The moving block of a covered ball screw slide joins four guide blocks and a ball nut to a plate outside the cover. From the slide's underside and the carriage's middle, the guide blocks' tops are at 40 mm height, centred 32 mm along and 42 out, each with four M4 threads on a 26 mm square. The nut axis is at 34 mm; its body is 28 mm across and 47 long, its flange 48 across, with flats 40 apart above and below, and 10 thick with four M5 screws on 38 mm. The base's floor reaches 10 mm height and its walls 48 mm, 60.5 to 67.5 out. The cover's edges hang to 58.5 mm, up to 57.5 out, and its roof tops out at 72. A crash tips the carriage with 370 N m along its travel. Guide blocks and nut are greased with the cover on, through a port in the middle of each block's top and a hole in the nut's body. A flag for the position sensors is held to one outer side by two M3 screws, 8 mm to each side of the carriage's middle at 59 mm height. We need 400 a year.

The carriage must leave the cover through the slot between wall and cover edge. I mill it from a 6061 block, 104 mm long: a 17 mm deck over the guide blocks, a boss below for the nut, and a wing on each side rising to 75 mm, clear of the cover.

The neck to each wing is 7.5 mm thick, from 49.5 to 57 mm height. The crash puts 370 / 0.08 / 2 = 2.3 kN on each M6 wing screw, 6.5 mm outside the neck. Over half the length that bends it with about 37 MPa, counting the grease drillings as slots.

The nut's flange is let into the end face, so only its screw heads stand out toward the slide's end. Grease nipples sit in the wings' outer sides, and drilled ways lead to the four guide blocks and the nut. The nut's way meets its body 36 mm from the flange and 18° from the top, toward the nut's nipple, so the nut's grease hole must lie there. Two pressed dowels locate the plate on top.

The part in CadQuery (millimetres):

```python
"""Slim carriage."""

from math import atan2, cos, degrees, radians, sin
import cadquery as cq

PITCH = {3: 0.5, 4: 0.7, 5: 0.8, 6: 1, 8: 1.25, 16: 2}
TAP_DRILL = {3: 2.5, 4: 3.3, 5: 4.2, 6: 5, 8: 6.8}
CLEARANCE = {3: 3.4, 4: 4.5, 5: 5.5, 6: 6.6, 8: 9}
COUNTERBORE = {3: 6.5, 4: 8, 5: 10, 6: 11, 8: 15}
LEAD_IN = 0.5
DOWEL_L = 12
DOWEL_OUT = 5
DOWEL_PRESS = 4.98
DOWEL_DRILL = 4.9

RAIL_THREAD = 4
RAIL_TOP = 28  # from the rail's seat to the top of a block
RAIL_HOLES = (26, 26)

W = 135
H = 72
FLOOR = 10
WALL_H = 48
DECK = 57  # top of the carriage under the cover
GAUGE = 42  # from the middle to each rail
CARRIAGE = 104
BLOCK_X = 32
WING_X = 40
SINK = 5  # counterbores of the block screws
NUT_PORT = (-6, -1)  # the ball nut's grease nipple: along the carriage, and its side

SEAT = 2
SCREW_H = 24
WING = 13
WING_OUT = 5
WING_UP = 3
SLOT_GAP = 1.5
WING_DOWEL_X, NIPPLE_DOWN, GREASE_WAY, NUT_WAY_L, NUT_WAY_D = 20, 3.5, 2.8, 69, 4.9
SPOT_FACE_D, SPOT_FACE_R = 10, 19  # where the nut's grease way starts: across, and from the screw's axis
SCREW_D = 16
NUT_D, NUT_L, NUT_FLANGE, NUT_FLATS, NUT_T, NUT_PCD = 28, 47, 48, 40, 10, 38
NUT_NOTCH = NUT_FLANGE + 0.4  # the nut's flange is let into the carriage, with 0.2 of play on each side

axis_z = FLOOR + SCREW_H
under, out, top = FLOOR + SEAT + RAIL_TOP, W / 2 + WING_OUT, H + WING_UP
boss, keel = NUT_FLANGE / 2 - 1, axis_z - NUT_FLATS / 2
nipple_z = DECK - NIPPLE_DOWN
wing_y = out - WING / 2


def both(size, about=0):
    return (about - size, about + size)


def side_plane(side, x, z):
    """On the outside of a wing, looking outward."""
    return cq.Plane(origin=(x, side * out, z), xDir=(1, 0, 0), normal=(0, side, 0))


def drilled(body, plane, points, d, depth):
    return body.cut(cq.Workplane(plane).pushPoints(points).circle(d / 2).extrude(-depth))


def tapped(body, plane, points, d, depth):
    """Blind threads, drilled three pitches deeper."""
    body = drilled(body, plane, points, d, depth)
    return drilled(body, plane, points, TAP_DRILL[d], depth + 3 * PITCH[d])


# Body
section = [
    (boss, keel),
    (boss, under),
    (out - WING, under),
    (out - WING, WALL_H + SLOT_GAP),
    (out, WALL_H + SLOT_GAP),
    (out, top),
    (out - WING, top),
    (out - WING, DECK),
]
section += [(-y, z) for y, z in reversed(section)]
carriage = cq.Workplane("YZ").polyline(section).close().extrude(CARRIAGE / 2, both=True)

# Seat of the ball nut
nut_x = NUT_T - CARRIAGE / 2
carriage = carriage.cut(
    cq.Workplane("XY", origin=(-CARRIAGE / 2, 0, keel))
    .box(NUT_T, NUT_NOTCH, DECK - keel, centered=(False, True, False))
)
nut_bore = (
    cq.Workplane("XY", origin=(nut_x, 0, axis_z))
    .polyline([
        (0, 0),
        (0, NUT_D / 2 + LEAD_IN),
        (LEAD_IN, NUT_D / 2),
        (NUT_L + 2, NUT_D / 2),
        (NUT_L + 2, SCREW_D / 2 + 2),
        (CARRIAGE, SCREW_D / 2 + 2),
        (CARRIAGE, 0),
    ])
    .close()
    .revolve(360, (0, 0), (1, 0))
)
carriage = carriage.cut(nut_bore)
nut_face = cq.Plane(origin=(nut_x, 0, axis_z), xDir=(0, 1, 0), normal=(-1, 0, 0))
nut_hole = NUT_PCD / 2 * cos(radians(45))
nut_holes = [(y, z) for y in both(nut_hole) for z in both(nut_hole)]
carriage = tapped(carriage, nut_face, nut_holes, 5, 11)

# Screws of the blocks
along, across = RAIL_HOLES
block_holes = [
    (x + dx, y + dy)
    for x in both(BLOCK_X) for dx in both(along / 2)
    for y in both(GAUGE) for dy in both(across / 2)
]
deck_plane = cq.Plane(origin=(0, 0, DECK), xDir=(1, 0, 0), normal=(0, 0, 1))
carriage = drilled(carriage, deck_plane, block_holes, CLEARANCE[RAIL_THREAD], DECK - under)
carriage = drilled(carriage, deck_plane, block_holes, COUNTERBORE[RAIL_THREAD], SINK)

# Threads and dowels in the wings
wing_plane = cq.Plane(origin=(0, 0, top), xDir=(1, 0, 0), normal=(0, 0, 1))
wing_holes = [(x, y) for x in both(WING_X) for y in both(wing_y)]
wing_dowels = [(WING_DOWEL_X, y) for y in both(wing_y)]
carriage = tapped(carriage, wing_plane, wing_holes, 6, 14)
carriage = drilled(carriage, wing_plane, wing_dowels, DOWEL_PRESS, DOWEL_L - DOWEL_OUT + 1)
carriage = drilled(carriage, wing_plane, wing_dowels, DOWEL_DRILL, DOWEL_L - DOWEL_OUT + 2)

# Sensor flag
carriage = tapped(carriage, side_plane(1, 0, WALL_H + 11), [(x, 0) for x in both(8)], 3, 6)

# One nipple for each block; they are reached from outside with the cover on
nipples = [(x, 0) for x in both(BLOCK_X)]
for side in (-1, 1):
    nipple_plane = side_plane(side, 0, nipple_z)
    carriage = drilled(carriage, nipple_plane, nipples, 4, 6)
    carriage = drilled(carriage, nipple_plane, nipples, TAP_DRILL[4], out - GAUGE + 2)
ports = [(x, y) for x in both(BLOCK_X) for y in both(GAUGE)]
carriage = carriage.cut(
    cq.Workplane("XY", origin=(0, 0, under))
    .pushPoints(ports)
    .circle(GREASE_WAY / 2)
    .extrude(nipple_z - under)
)

# The ball nut's nipple
port_x, port_side = NUT_PORT
nut_nipple = side_plane(port_side, port_x, nipple_z)
carriage = drilled(carriage, nut_nipple, [(0, 0)], 6, 6)
carriage = drilled(carriage, nut_nipple, [(0, 0)], TAP_DRILL[6], NUT_WAY_L)

# The ball nut's grease way leans from the screw's axis toward the end of the nipple's drilling, by whole degrees about x.
# It starts on a spot face in the keel and slants up through the nut's seat, and the nut closes its lower half.
lean = radians(-port_side * round(degrees(atan2(out + 3 - NUT_WAY_L, nipple_z - axis_z))))
way_y, way_z = sin(lean), -cos(lean)
nut_way_mouth = cq.Plane(
    origin=(port_x, SPOT_FACE_R * way_y, axis_z + SPOT_FACE_R * way_z),
    xDir=(1, 0, 0),
    normal=(0, way_y, way_z),
)
carriage = carriage.cut(cq.Workplane(nut_way_mouth).circle(SPOT_FACE_D / 2).extrude(SPOT_FACE_D))
slant = SPOT_FACE_R + (nipple_z - axis_z) / cos(lean)
carriage = drilled(carriage, nut_way_mouth, [(0, 0)], NUT_WAY_D, slant)

result = carriage
```
